Removable top of a flooded fairing; it carries wash and handling only. Six a year. Datum midships, level with the underside of the vehicle's skids: x forward, y port, z up.

Outside ellipses, x/half-width/half-height/centre: -1490/25/22/799, -1380/72/62/801, -1170/194/168/802, -1080/226/195/800, -700/366/315/789, -300/481/413/777, 0/553/478/767, 200/586/507/762, 450/609/528/756, 700/591/512/749, 1000/525/455/739, 1250/440/379/731, 1450/365/307/724. End caps cover x<-1462, x>1420.

Seam plane: z=768 at centre, falling 0.029 forward, rising 23° outboard; 8 mm strip.

M5-tapped blocks at x=-715, -272, -14, 446, 1068 (eccentric angles 34/100/146° from port) and 1416 (38/100/142°).

Passing through: float, y=210, x/radius -660/10, -495/98, -322/107, -280/107, -104/120, 396/107, 438/107, 523/101, 716/24; its hoops, x=-314 (lugs 303 wide) and 404 (rod 279 wide, lugs under the skin); the aft hoop's bulkhead, 10x310 at (-287,210); outlet 180x264 at (-436,-33); beacon 75x30 at x=702; tongue 10x90 at x=-29; 24 mm mast from (-556,0,978), 12.4° aft, its screw reached from port at (-565,1021); 110 mm plug above (248,-25).

No pressure acts on it, so thin sheet is enough: 5052, 2.5 mm, drawn over a punch and trimmed. The seam lies above the hull's widest line. Every section therefore narrows upward, and the sheet comes off the punch without an undercut.

It runs from x = -1470 to 1429, so the end caps overlap it by 8 and 9 mm. The lower edge stays 4 mm above the seam's plane, half the strip's thickness.

Eighteen M5 countersunk screws hold it, one for each block. Their countersinks are 9.3 mm wide and go 1.9 mm into the 2.5 mm sheet. The cone of an ISO 14581 head runs out to 10.4 mm, so the heads stand up to 0.55 mm proud, which wash and handling allow. Flush heads would need a cone 2.45 mm deep, and that would leave a knife edge round the hole.

The float's slot follows its outline with 5 mm of room, and 3.9 mm at x = 438. It widens to 324 mm at the aft hoop's lugs and bulkhead, which leaves the bulkhead 7 mm a side, and to 290 mm at the fore hoop, and runs on round the outlet with 1.5 mm a side. The tongue passes with 1 mm a side and locates the shell while the screws go in. The mast's hole is 27 mm, and a 14 mm hole lets a key reach its screw.

The model, in CadQuery:

```python
"""Upper shell."""

import cadquery as cq
from math import acos, cos, degrees, radians, sin, sqrt

X, Y = cq.Vector(1, 0, 0), cq.Vector(0, 1, 0)
HULL = [(-1490, 25, 22, 799), (-1380, 72, 62, 801), (-1170, 194, 168, 802), (-1080, 226, 195, 800), (-700, 366, 315, 789),
        (-300, 481, 413, 777), (0, 553, 478, 767), (200, 586, 507, 762), (450, 609, 528, 756), (700, 591, 512, 749),
        (1000, 525, 455, 739), (1250, 440, 379, 731), (1450, 365, 307, 724)]
SKIN = 2.5
SHELL_AFT, SHELL_FORE = -1470, 1429
SEAM_Z = 768
SEAM_FALL = 0.029
SEAM_RISE = 23
SEAM_T = 8
KEY_HALF = 45
SCREW_HOLE, SCREW_HEAD = 5.5, 9.3  # ISO 14581, painted like the shells; head: width of the countersink
BEACON_X, BEACON_LONG, BEACON_WIDE = 702, 75, 30
BOW_FLOOR = 1432
RIM_T = 6  # between the pillars and the bow ring; the shells' fore ends are screwed to it
PLATE = 10
CLEAT_SIZE, CLEAT_GAP = 20, 0.5
STERN_X, AFT_X, MID_X, MAIN_X, BOW_X = -735, -292, -34, 426, 1048  # aft faces of the bulkheads
RIM_X = BOW_FLOOR - RIM_T
CLEAT_WALL = {"Stern": STERN_X, "Aft": AFT_X, "Mid": MID_X, "Main": MAIN_X, "Bow": BOW_X}
CLEAT_X = {row: x + PLATE + CLEAT_SIZE / 2 for row, x in CLEAT_WALL.items()} | {"Rim": RIM_X - CLEAT_SIZE / 2}
CLEAT_SLOPE = {"Stern": 16.5, "Aft": 13, "Mid": 10, "Main": 0, "Bow": -18, "Rim": -20}
UPPER_CLEATS = dict.fromkeys(CLEAT_X, (34, 100, 146)) | {"Rim": (38, 100, 142)}
LONGERON_D, LONGERON_HIGH = 40, 950
DECK_T = 8
EYE_X, EYE_Y, EYE_HATCH = 248, -25, 110  # over the centre of gravity, under a flush plug
FLOAT_Y, FLOAT_SEAT, FLOAT_LUG = 210, 107, 44
HOOP_X = (AFT_X - FLOAT_LUG / 2, MAIN_X - FLOAT_LUG / 2)
FLOAT_ROWS = [(-660, 10, 10), (-495, 98, 40), (-322, FLOAT_SEAT, 0), (-280, FLOAT_SEAT, 0), (-104, 120, 1200), (396, FLOAT_SEAT, 0), (438, FLOAT_SEAT, 0),
              (523, 101, 40), (716, 24, 20)]  # x, radius, blend
MAST_X, MAST_RAKE, MAST_D, MAST_SCREW_AT, MAST_KEY_HOLE = -556, 12.4, 24, 44, 14
TUNNEL_X, TUNNEL_Y, TUNNEL_LONG, TUNNEL_WIDE = -436, -33, 180, 264


def hull_row(x):
    """Half width, half height and centre height at x, on fair curves through the rows."""
    k = min(max(sum(r[0] <= x for r in HULL) - 1, 0), len(HULL) - 2)
    h = HULL[k + 1][0] - HULL[k][0]
    t, out = (x - HULL[k][0]) / h, []
    for i in (1, 2, 3):
        rate = [(b[i] - a[i]) / (b[0] - a[0]) for a, b in zip(HULL, HULL[1:])]
        slope = [rate[0], *(2 * p * q / (p + q) if p * q > 0 else 0 for p, q in zip(rate, rate[1:])), rate[-1]]
        out.append((1 - t) ** 2 * ((1 + 2 * t) * HULL[k][i] + t * h * slope[k]) + t * t * ((3 - 2 * t) * HULL[k + 1][i] + (t - 1) * h * slope[k + 1]))
    return out


def on_skin(x, angle, under=0):
    """The point of the section at x that lies `under` below the skin; the angle runs from port over the top."""
    def point(x, angle):
        a, b, z = hull_row(x)
        return cq.Vector(x, a * cos(radians(angle)), z + b * sin(radians(angle)))
    normal = (point(x, angle + 0.1) - point(x, angle - 0.1)).cross(point(x + 20, angle) - point(x - 20, angle)).normalized()
    across = cq.Vector(0, normal.y, normal.z)
    return point(x, angle) - across * (under / across.Length ** 2)


STATIONS = [HULL[0][0] + (HULL[-1][0] - HULL[0][0]) * k / 49 for k in range(50)]


def skin_arc(x, span, under):
    return [on_skin(x, span[0] + (span[1] - span[0]) * k / 12, under) for k in range(13)]


def fair(points):
    return cq.Edge.makeSpline(points, parameters=[float(k) for k in range(len(points))])


def skin_section(x, span):
    """Section of the skin between two angles."""
    out, inside = (skin_arc(x, span, under) for under in (0, SKIN))
    return cq.Wire.assembleEdges([fair(out), cq.Edge.makeLine(out[-1], inside[-1]),
                                  fair(inside[::-1]), cq.Edge.makeLine(inside[0], out[0])])


DECK_Z = LONGERON_HIGH + LONGERON_D / 2
MAST_FOOT = cq.Vector(MAST_X, 0, DECK_Z + DECK_T)
MAST_WAY = cq.Vector(-sin(radians(MAST_RAKE)), 0, cos(radians(MAST_RAKE)))


def float_slot():
    """Outline in plan of the float's slot, which runs on round the tunnel's outlet."""
    def width(x):
        k = min(sum(r[0] <= x for r in FLOAT_ROWS), len(FLOAT_ROWS) - 1)
        (x0, r0, _), (x1, r1, _) = FLOAT_ROWS[k - 1], FLOAT_ROWS[k]
        return r0 + (r1 - r0) * (x - x0) / (x1 - x0) + 5
    rows = [(x, width(x)) for x, _, blend in FLOAT_ROWS[1:-1] if blend] + [(FLOAT_ROWS[0][0] - 5, 15), (FLOAT_ROWS[-1][0] + 5, 27)]
    for aft, fore, half in ((HOOP_X[0] - 28, AFT_X + PLATE + 6, 162), (HOOP_X[1] - 15, HOOP_X[1] + 15, 145)):
        rows += [(aft, width(aft)), (aft + 1, half), (fore - 1, half), (fore, width(fore))]
    rows.sort()
    aft, fore = TUNNEL_X - (TUNNEL_LONG + 3) / 2, TUNNEL_X + (TUNNEL_LONG + 3) / 2
    side = TUNNEL_Y - (TUNNEL_WIDE + 3) / 2
    inboard = [(x, FLOAT_Y - w) for x, w in rows]
    ahead = [point for point in inboard if point[0] > fore][1:]
    outlet = [(aft, FLOAT_Y - width(aft)), (aft, side), (fore, side), (fore, ahead[0][1])]
    return [point for point in inboard if point[0] < aft] + outlet + ahead + [(x, FLOAT_Y + w) for x, w in rows[::-1]]


def port_skin(x, z):
    a, b, centre = hull_row(x)
    return cq.Vector(x, a * sqrt(1 - ((z - centre) / b) ** 2), z)


def eye_plug():
    """The point on the skin over the lifting eye, and the way out of the skin there."""
    angle = degrees(acos(EYE_Y / hull_row(EYE_X)[0]))
    across_hull, along_hull = on_skin(EYE_X, angle + 1) - on_skin(EYE_X, angle - 1), on_skin(EYE_X + 20, angle) - on_skin(EYE_X - 20, angle)
    return on_skin(EYE_X, angle, 1), across_hull.cross(along_hull).normalized()


def upper_holes():
    """(a point on the axis, its direction, diameter): for the mast, the key of its set screw, and the lifting strop."""
    screw = MAST_FOOT + MAST_WAY * MAST_SCREW_AT
    return [(MAST_FOOT + MAST_WAY * 150, MAST_WAY, MAST_D + 3), (port_skin(screw.x, screw.z), Y, MAST_KEY_HOLE),
            (*eye_plug(), EYE_HATCH)]


def cleat_screw(row, angle):
    """The place of a screw's head, square to the cleat's top."""
    x = CLEAT_X[row]
    top = on_skin(x, angle, SKIN + CLEAT_GAP)
    place = cq.Location(cq.Plane(top, -X if CLEAT_SLOPE[row] < 0 else X, on_skin(x, angle) - top))
    return place * cq.Location(cq.Vector(0, 0, 0), Y, -abs(CLEAT_SLOPE[row])) * cq.Location(cq.Vector(0, 0, SKIN + CLEAT_GAP))


def seam_point(x, lift=0, under=0):
    """Where the port skin lies `lift` above the seam's plane."""
    along, out = cq.Vector(1, 0, -SEAM_FALL), cq.Vector(0, cos(radians(SEAM_RISE)), sin(radians(SEAM_RISE)))
    up, angle = along.cross(out).normalized(), SEAM_RISE
    for _ in range(4):
        a, b = ((on_skin(x, angle + k, under) - cq.Vector(0, 0, SEAM_Z)).dot(up) - lift for k in (0, 1))
        angle -= a / (b - a)
    return on_skin(x, angle, under)


UPPER_SPAN = (14, 166)

# skin, cut to length
skin = cq.Workplane(obj=cq.Solid.makeLoft([skin_section(x, UPPER_SPAN) for x in STATIONS]))
length = cq.Workplane("XY", origin=(SHELL_AFT, 0, 0)).box(SHELL_FORE - SHELL_AFT, 3000, 3000, centered=(False, True, True))

# everything below the seam
seam = [seam_point(x, SEAM_T / 2, SKIN / 2) for x in STATIONS]
below = (
    cq.Workplane("XZ", origin=(0, 1500, 0))
    .spline([(q.x, q.z) for q in seam], parameters=[float(k) for k in range(len(seam))])
    .lineTo(seam[-1].x, seam[-1].z - 600)
    .lineTo(seam[0].x, seam[0].z - 600)
    .close()
    .extrude(3000)
)

# windows for the float, the beacon and the frame's tongue
slot = cq.Workplane("XY").polyline(float_slot()).close().extrude(1500)
beacon = cq.Workplane("XY").moveTo(BEACON_X, 0).rect(BEACON_LONG + 0.4, BEACON_WIDE + 0.4).extrude(1500)
tongue = cq.Workplane("XY").moveTo(MID_X + PLATE / 2, 0).rect(PLATE + 2, 2 * KEY_HALF + 2).extrude(1500)

# round holes and countersunk screw holes
holes = [cq.Solid.makeCylinder(d / 2, 4 * d, at - along * (2 * d), along) for at, along, d in upper_holes()]
head, hole = SCREW_HEAD / 2, SCREW_HOLE / 2
sink = (
    cq.Workplane("XZ")
    .polyline([(0, 1), (head + 1, 1), (hole, hole - head), (hole, -3 * SKIN), (0, -3 * SKIN)])
    .close()
    .revolve(360, (0, 0, 0), (0, 1, 0))
    .solids()
    .val()
    .transformGeometry(cq.Matrix())
)
screws = [sink.moved(cleat_screw(row, angle)) for row, angles in UPPER_CLEATS.items() for angle in angles]

result = (
    skin.intersect(length)
    .cut(below)
    .cut(slot)
    .cut(beacon)
    .cut(tongue)
    .cut(cq.Workplane(obj=cq.Compound.makeCompound(holes)))
    .cut(cq.Workplane(obj=cq.Compound.makeCompound(screws)))
)
```
